The top of each of a drone's legs ends in a hollow aluminium socket, and its upper end needs a closure against dirt.

- The socket's roof is 8 mm thick, with an M6 thread right through and a flat top. The space below is 18 mm wide, and an M5 bolt crosses it 1.5 mm under the roof.
- Two side plates stand 30 mm apart, evenly about the hole.
- No load beyond its own tightening.
- It has to come out with an ordinary screwdriver and go back many times without spoiling the aluminium thread.
- Dry outdoor use, with vibration.
- 100 a year.

Brass runs in an aluminium thread without seizing, and C360 is the easiest grade to turn, so a small lathe part settles it.

The M6 shank is 8.5 mm long, so it reaches through the 8 mm roof and stops 1 mm short of the bolt; 6.5 mm of it is threaded. A 2 mm relief, 4.6 mm across, under the head lets the head pull down flat on the socket. The head is 15 mm across, wide enough to cover the hole's edge well, and 7 mm high. On top stands a 6 mm nub, 4 mm high, with a slot 1.5 mm wide and 2 mm deep for the screwdriver. Thread and head are turned first, then the piece is reversed for the nub and slot.

Nothing in the plug's shape keeps it from working loose under vibration, and a lost one would fall from the drone. So its thread takes a drop of low-strength threadlocker each time it goes in, which a screwdriver still breaks; the old residue is cleaned off first.

The part in build123d (millimetres):

```python
"""Socket plug. It closes the top of a leg socket, on an M6 thread, and is slotted for a screwdriver. The thread takes a drop of low-strength threadlocker each time it goes in."""

from build123d import *

LEAD_IN = 0.5
BRASS_HEAD, BRASS_NUB = (15, 7), (6, 4)
BRASS_THREAD, BRASS_RELIEF, BRASS_SLOT = (6, 8.5), (4.6, 2), (1.5, 2)
DOWN = (Align.CENTER, Align.CENTER, Align.MAX)


def half_section(points):
    """The half section (radius, z) of a turned piece."""
    with BuildSketch(Plane.XZ) as section:
        Polygon(*points, align=None)
    return section.sketch


BRASS_OUTSIDE = [(BRASS_THREAD[0] / 2 - LEAD_IN, -BRASS_THREAD[1]), (BRASS_THREAD[0] / 2, LEAD_IN - BRASS_THREAD[1]), (BRASS_THREAD[0] / 2, 0), (BRASS_HEAD[0] / 2, 0),
                 (BRASS_HEAD[0] / 2, BRASS_HEAD[1] - 1), (BRASS_HEAD[0] / 2 - 1, BRASS_HEAD[1]), (BRASS_NUB[0] / 2, BRASS_HEAD[1]),
                 (BRASS_NUB[0] / 2, BRASS_HEAD[1] + BRASS_NUB[1] - 1), (BRASS_NUB[0] / 2 - 1, BRASS_HEAD[1] + BRASS_NUB[1])]

with BuildPart() as plug:
    revolve(half_section([(0, -BRASS_THREAD[1]), *BRASS_OUTSIDE, (0, BRASS_HEAD[1] + BRASS_NUB[1])]))
    with BuildSketch():
        Circle(BRASS_THREAD[0])
        Circle(BRASS_RELIEF[0] / 2, mode=Mode.SUBTRACT)
    extrude(amount=-BRASS_RELIEF[1], mode=Mode.SUBTRACT)
    with Locations((0, 0, BRASS_HEAD[1] + BRASS_NUB[1])):
        Box(BRASS_HEAD[0], *BRASS_SLOT, align=DOWN, mode=Mode.SUBTRACT)

result = plug.part
```
